- Fixes a 0.9 kg transformer case to a flat panel; four are used, two on each of two opposite faces.
- Datum: the line where the case's face meets the panel.
- Socket in the face: mouth 10 wide and 3 high, lower edge 8 above the panel, 12 deep, each wall closing in by 0.5°.
- M4 pan head screw, head Ø8, into the panel 9 out from the face.
- Cable pull can lift one foot's socket with 85 N.
- Pushed in by hand, and must not drop out before it is screwed down.
- Indoors. 20,000 a year.

The socket sits 8 mm above the panel, so the foot is a crank: a sole, an upright and a tongue, all 2.7 mm thick. It is moulded in glass-filled nylon, which is stiff and tough enough for a screwed joint.

The tongue is 11.5 long, 0.5 short of the socket's end, and its width clears the tapering walls. A small rib along its top stands 0.25 mm proud. Near the socket's end it meets the closing wall and is crushed by about 0.1 mm, which holds the foot until it is screwed down.

The sole is 12 wide and 15 long with a 4.5 mm hole. A lift of 85 N at the tongue's middle bends it at the screw head's edge: 85 x 10.75 / 14.6 = 63 MPa, which glass-filled nylon bears. The inside corner over the sole is rounded to 1.2 mm; the one under the tongue is sharp, so the lift has to be tested.

The part in build123d (millimetres):

```python
"""Foot. A cranked foot for panel fixing; its tongue points to +y, and a crush rib keeps it in its socket."""

from build123d import *

DRAFT = 0.5
PLAY = 0.1
EDGE = 0.5
BLEND = 0.6  # half the radius of the upright's two rounded corners
SOCKET_W = 10
SOCKET_H = 3
SOCKET_Z = 9.5
SOCKET_DEPTH = 12
FOOT_W, FOOT_L, FOOT_T, FOOT_CORNER, CRUSH_D = 12, 15, 2.7, 2, 0.5
FOOT_HOLE, FOOT_HOLE_Y = 4.5, 9  # ISO 273 clearance hole for an M4 screw


def inward(depth):
    """Sketch plane at y = -depth, facing +y."""
    return Plane((0, -depth, 0), x_dir=(-1, 0, 0), z_dir=(0, 1, 0))


def band(width, low, high):
    """A centred rectangle between two heights."""
    with BuildSketch(mode=Mode.PRIVATE) as sketch:
        with Locations((0, (low + high) / 2)):
            Rectangle(width, high - low)
    return sketch.sketch


under, reach, lean = SOCKET_Z - SOCKET_H / 2 - PLAY, SOCKET_DEPTH - EDGE, 2 * PLAY
with BuildPart() as part:
    with BuildSketch() as plan:
        add(band(FOOT_W, -FOOT_L, 0))
        add(band(SOCKET_W - 2 * PLAY, 0, reach))
        fillet(plan.vertices().filter_by(lambda corner: abs(corner.Y) > PLAY), FOOT_CORNER)
    extrude(amount=under + FOOT_T, taper=DRAFT)
    with BuildSketch(Plane.YZ) as side:
        Polygon((-FOOT_L, 0), (-2 * lean, 0), (-lean, under), (reach, under), (reach, under + FOOT_T),
                (-FOOT_T - lean, under + FOOT_T), (-FOOT_T - 2 * lean, FOOT_T), (-FOOT_L, FOOT_T), align=None)
        fillet(side.vertices().filter_by_position(Axis.X, -2 * FOOT_T, -FOOT_T), 2 * BLEND)
    extrude(amount=FOOT_W, both=True, mode=Mode.INTERSECT)
    with BuildSketch(inward(0)), Locations((0, under + FOOT_T)):
        Circle(CRUSH_D / 2)
    extrude(amount=reach - FOOT_CORNER)
    with Locations((0, -FOOT_HOLE_Y)):
        Hole(FOOT_HOLE / 2)

result = part.part
```
